- A push key that passes a child's finger on to the power switch of a toy controller.
- Datum: top of the switch's button, on the key's axis, z up. The button is 3.5 mm across, needs 1.6 N and travels 0.25 mm.
- The cover above has a round hole of 8.1 mm. Its underside is at z 1.9 and its outer face at z 3.4.
- A guide of 9.9 mm inside diameter hangs from the cover to z -0.5, open at one side.
- The key is laid into the upturned cover before the switch arrives, and must not fall out through the hole afterwards.
- It stands at least 1 mm proud, so that a finger finds it, and never holds the switch down at rest.
- Firmest press: 20 N. Indoor use, 20,000 a year.

Small, coloured and handled daily, the key is moulded in ABS. The tool parts under the flange and is fed at its rim.

The head is 7.6 mm across, 0.25 mm clear of the hole all round, and stands 1.4 mm proud. A 9.4 mm flange is too wide for the hole and keeps the key in. It lies 0.5 mm below the cover while the key rests on its switch, so tolerances can't press the switch.

A central stem, 2.6 mm thick, touches the button. The head is hollow round the stem, with a 1.4 mm roof and walls of about 1.3 mm. A solid stem would be nearly twice as thick as the roof, and would leave a sink mark in the middle of the visible face. The stem therefore has a core hole of 1 mm from its tip up to the roof, 3.4 mm deep; the 0.8 mm wall that remains is little more than half as thick as the roof, and carries the 20 N at under 5 MPa. The upper edge is rounded by 0.5 mm for the finger.

The part in OpenSCAD (millimetres):

```openscad
// Red key. Heights count from the underside of the controller's case; the top of the switch's button lies at z 28.3.

$fn = 96;

DRAFT = 0.5;
KEY_TACT_H = 4.3;
FREE_PLAY = 0.5;  // over the key's flange while the key rests on its switch, so that no tolerance holds the switch down
CASE_H = 32;
CASE_SEAM = 24;
CASE_ROOF = 1.8;
CASE_CEILING = CASE_H - CASE_ROOF;
KEY_TOP = 33.1;
KEY_FILLET = 0.5;
RED_KEY_D = 7.6;
RED_FLANGE_D = 9.4;
RED_FLANGE_T = 1;
RED_STEM_D = 2.6;
RED_STEM_BORE = 1;  // cores the stem, so that it doesn't sink the visible face
RED_FLANGE_Z = CASE_CEILING - FREE_PLAY - RED_FLANGE_T;

shoulder = RED_FLANGE_Z + RED_FLANGE_T;
ceiling = KEY_TOP - 1.4;
stem_end = CASE_SEAM + KEY_TACT_H;

// Radius that a diameter d narrows to over a height.
function drafted(d, height) = d / 2 - height * tan(DRAFT);

// Arc between the drafted side, which reaches radius r at height z, and the flat top.
function top_fillet(r, z, fillet) =
    let (x = r - fillet * (1 - sin(DRAFT)) / cos(DRAFT), steps = $fn / 4)
    [for (i = [0 : steps])
        let (a = DRAFT + (90 - DRAFT) * i / steps)
        [x + fillet * cos(a), z - fillet + fillet * sin(a)]];

rotate_extrude()
    polygon(concat(
        [
            // stem and its bore
            [0, ceiling],
            [drafted(RED_STEM_BORE, ceiling - stem_end), ceiling],
            [RED_STEM_BORE / 2, stem_end],
            [drafted(RED_STEM_D, ceiling - stem_end), stem_end],
            [RED_STEM_D / 2, ceiling],
            // hollow around the stem
            [drafted(RED_KEY_D - 2.6, ceiling - RED_FLANGE_Z), ceiling],
            [(RED_KEY_D - 2.6) / 2, RED_FLANGE_Z],
            // flange
            [RED_FLANGE_D / 2, RED_FLANGE_Z],
            [RED_FLANGE_D / 2, shoulder],
            [RED_KEY_D / 2, shoulder]
        ],
        top_fillet(drafted(RED_KEY_D, KEY_TOP - shoulder), KEY_TOP, KEY_FILLET),
        [[0, KEY_TOP]]
    ));
```
